Drone antennas stand on slim masts that fold flat for transport, and this foot carries one mast's hinge, holds it upright in flight by friction and supports it when folded; 9,000 are needed a year, for outdoor use. With the datum on the mounting surface under the hinge, two M3 screws fix the foot at -10 and 10 mm along the folding direction, and the M3 hinge screw lies across at 11.5 mm height. The mast's knuckle has a tongue 5 mm thick and 8 mm wide, with a disc spring of 0.5 mm beside it; beyond the tongue it is 10 mm round, from about 7 to 27 mm from the hinge, and it folds through 90°.

A fork with a slot of about 5.6 mm takes the tongue and the disc spring. The hinge screw draws the fork's sides together on them, and the spring keeps the friction steady as the plastic settles. A web closes the back of the fork 4 mm behind the hinge. The tongue's flat side meets it and stops the mast upright.

Folded, the round knuckle would otherwise hang on the hinge alone. A small cradle 23 to 27 mm out catches it, with its floor 6.5 mm up, exactly where the knuckle's underside comes to lie, and sloping sides that guide it in.

The 3 mm sole carries both and leaves the fixing screws open from above. Glass-filled nylon is stiff and tough enough for the thin fork, and one mould with two slides for the hinge hole makes it complete.

CAD program (CadQuery, mm):

```python
"""Mast foot. The mast folds toward +x about y."""

import cadquery as cq

M3_CLEAR = 3.4
INNER_BOSS = (112, 10)
SPOT_D = 7.6
FOOT_BASE = 3
MAST_PIVOT = 11.5
KNUCKLE_D = 10
FOOT_HALF = 6
FOOT_SLOT = 5.55

FOOT_SCREWS = [(-INNER_BOSS[1], 0), (INNER_BOSS[1], 0)]
REST_X = 26  # where the folded knuckle lies

base = (
    cq.Workplane("XY", origin=((REST_X + 3.5 - 15.5) / 2, 0, 0))
    .placeSketch(cq.Sketch().rect(REST_X + 3.5 + 15.5, 2 * (FOOT_HALF + 0.3)).vertices().fillet(3))
    .extrude(FOOT_BASE, taper=1)
)

# fork
fork_top = MAST_PIVOT + 5
fork = (
    cq.Workplane("XY", origin=(-0.5, 0, FOOT_BASE))
    .rect(12, 2 * FOOT_HALF)
    .extrude(fork_top - FOOT_BASE, taper=0.55)
)
slope = (
    cq.Workplane("XZ")
    .polyline([(0, MAST_PIVOT + 6), (7, MAST_PIVOT + 6), (7, MAST_PIVOT)])
    .close()
    .extrude(7, both=True)
)
slot = (
    cq.Workplane(cq.Plane(origin=((7 - 4.05) / 2, 0, fork_top), xDir=(1, 0, 0), normal=(0, 0, -1)))
    .rect(7 + 4.05, FOOT_SLOT + 0.1)
    .extrude(fork_top - FOOT_BASE, taper=0.55)
)
fork = fork.cut(slope).cut(slot)

# cradle for the folded mast
floor = MAST_PIVOT - KNUCKLE_D / 2
cradle = (
    cq.Workplane("XY", origin=(REST_X - 1, 0, FOOT_BASE))
    .rect(4, 2 * FOOT_HALF)
    .extrude(floor + 2.5 - FOOT_BASE, taper=1)
)
groove = (
    cq.Workplane("YZ", origin=(REST_X - 4, 0, 0))
    .polyline([(2.6, floor), (5.6, floor + 3), (-5.6, floor + 3), (-2.6, floor)])
    .close()
    .extrude(6)
)
cradle = cradle.cut(groove)

foot_holes = cq.Workplane("XY").pushPoints(FOOT_SCREWS).circle(M3_CLEAR / 2).extrude(FOOT_BASE)

# Screw hole through the fork, with a flat seat on each side
pivot_hole = (
    cq.Workplane("XZ", origin=(0, 0, MAST_PIVOT))
    .circle(M3_CLEAR / 2)
    .extrude(FOOT_HALF + 0.7, both=True)
)
seat = (
    cq.Workplane("XZ", origin=(0, -(FOOT_HALF - 0.3), MAST_PIVOT))
    .circle(SPOT_D / 2)
    .extrude(4)
)

result = (
    base.union(fork)
    .union(cradle)
    .cut(foot_holes)
    .cut(pivot_hole)
    .cut(seat)
    .cut(seat.mirror("XZ"))
)
```
